Trainees change the robot's batteries through an opening in its back, and it needs a lid. The opening lies in a flat, leaning sheet wall. It is 282 mm long up the slope, 194 mm wide at the bottom and 160 at the top, with 8 mm corners.

The wall has four captive M4 nuts, flush outside, 65 mm either side of the opening's centre and 151 mm above and below it. Measured from that centre along the slope, the base band begins 162 mm below and the heads of the switches 175 mm above.

The lid keeps hands and dropped things away from 24 V wiring. It is handled at every show and carries no load. We need one a year.

A flat lid that overlaps the opening is enough: no hinge, no fold and no fitting. I cut it from 1.2 mm DC01 by laser and paint it.

It is 316 mm long, 208 mm wide below and 170 above. The overlap is 17 mm at top and bottom, where the screws are, and about 6 mm along the sides. The lower edge ends 158 mm from the centre, which leaves 4 mm to the band.

The holes are 4.5 mm for M4, on a rectangle of 130 x 302 mm. Their centres are 7 mm inside the ends, so a 7.6 mm button head stays within the lid. Because people hold it in their hands, its edges are broken 0.3 mm on both faces, and the corners have an 8 mm radius.

CAD program (OpenSCAD, mm):

```openscad
// Body hatch.

$fn = 96;

SKIN = 1.2;
EDGE_BREAK = 0.3;
CLEAR = 4.5;  // M4, ISO 273 medium
SIDES = [1, -1];  // either side of the centre, across and along the lid
BODY_HATCH = [208, 170, 316];
BODY_HATCH_SCREWS = [130, 302];
eps = 0.01;

module grid(wide, high) {
    for (a = SIDES, b = SIDES)
        translate([a * wide / 2, b * high / 2])
            children();
}

// Round holes through the sheet.
module hole(d) {
    translate([0, 0, -eps])
        cylinder(d = d, h = SKIN + 2 * eps);
}

// A face that narrows toward +y, as the body's back does.
module tapered(below, above, length, radius, inset = 0) {
    offset(r = radius - inset)
        offset(delta = -radius)
            polygon([
                [-below / 2, -length / 2],
                [below / 2, -length / 2],
                [above / 2, length / 2],
                [-above / 2, length / 2]
            ]);
}

module outline(inset = 0) {
    tapered(BODY_HATCH[0], BODY_HATCH[1], BODY_HATCH[2], 8, inset);
}

// The sheet, with its cut edges broken on both faces.
module sheet(edge) {
    hull() {
        linear_extrude(SKIN)
            outline(edge);
        translate([0, 0, edge])
            linear_extrude(SKIN - 2 * edge)
                outline();
    }
}

module lid() {
    difference() {
        sheet(EDGE_BREAK);
        grid(BODY_HATCH_SCREWS[0], BODY_HATCH_SCREWS[1])
            hole(CLEAR);
    }
}

lid();
```
